- Shuts the 81 mm port of a water valve and rises 86 mm to open it.
- Heights are from the pipe axis, with the valve shut.
- Body slot: 83.8 mm wide at the axis and wider above. Its faces are 5.0 mm apart at the slot's edges, and its floor has a 47.5 mm radius about the axis. A ledge round the port on each side takes the thrust.
- Two rubber lips, on a 78 mm circle, stand 3.5 mm apart until the paddle spreads them.
- A steel rod enters the top edge, at 55.5 mm. Its flat end is 11.8 × 2.4 mm and 13 mm long, with a 5 mm hole.
- At full lift the top edge stops in a round groove 5.3 mm wide.
- Thrust 1,070 N from either side, 2,140 N in test; pull 285 N.
- Greased, always wet; 50,000 a year.

Thrust sets the thickness. Taken as a simply supported disc, a 4.5 mm plate sees 1.25 × 0.207 × 40.5² / 4.5² = 21 MPa, and 42 MPa in test. Polypropylene with 30% glass has about 80 MPa and is stiffer than plain plastics.

It is injection moulded round the rod's flat end. That leaves about 1 mm of plastic over each side of the steel, and a 5 mm plug through the hole. The plug takes the 285 N pull in double shear at about 7 MPa. The gate is at a top corner, off the track of the lips.

The plate is 83 mm wide, which gives 0.4 mm of play each side at the axis and, when centred, 1.0 mm of overlap on the ledge. The nose has a 46 mm radius and stays 1.5 mm off the floor. A 4 mm bevel thins it to a 1 mm land, which enters the 3.5 mm gap between the lips and spreads them gently. The top edge is fully rounded to sit in its stop groove.

The part in CadQuery (millimetres):

```python
"""Paddle. Its origin is the middle of its top edge."""

import cadquery as cq

STROKE = 86
SLEEVE_TOP = 149
TONGUE_H = 7.5
PADDLE_W, PADDLE_T, NOSE_R = 83, 4.5, 46
BEVEL, NOSE_LAND, PADDLE_EDGE_R = 4, 1, 0.5
PADDLE_TOP = SLEEVE_TOP - TONGUE_H - STROKE
SPADE_L, SPADE_W, SPADE_T, SPADE_HOLE = 13, 11.8, 2.4, 5  # the rod's flattened end, moulded into the paddle

SLOT_L = PADDLE_TOP + NOSE_R + PADDLE_T

paddle = (
    cq.Workplane("YZ")
    .center(0, -SLOT_L / 2)
    .slot2D(SLOT_L, PADDLE_T, 90)
    .extrude(PADDLE_W / 2, both=True)
    .faces("<X or >X")
    .edges()
    .fillet(PADDLE_EDGE_R)
)

# bevelled nose, about the pipe's axis
nose = (
    cq.Workplane("XY", origin=(0, 0, -PADDLE_TOP))
    .polyline([
        (2 * NOSE_R, -PADDLE_T / 2),
        (2 * NOSE_R, PADDLE_T / 2),
        (NOSE_R - BEVEL, PADDLE_T / 2),
        (NOSE_R, NOSE_LAND / 2),
        (NOSE_R, -NOSE_LAND / 2),
        (NOSE_R - BEVEL, -PADDLE_T / 2),
    ])
    .close()
    .revolve(180, (0, 0, 0), (0, 1, 0))
)

spade = (
    cq.Workplane("XZ")
    .center(0, -SPADE_L / 2)
    .rect(SPADE_W, SPADE_L)
    .circle(SPADE_HOLE / 2)
    .extrude(SPADE_T / 2, both=True)
)

result = paddle.cut(nose).cut(spade)
```
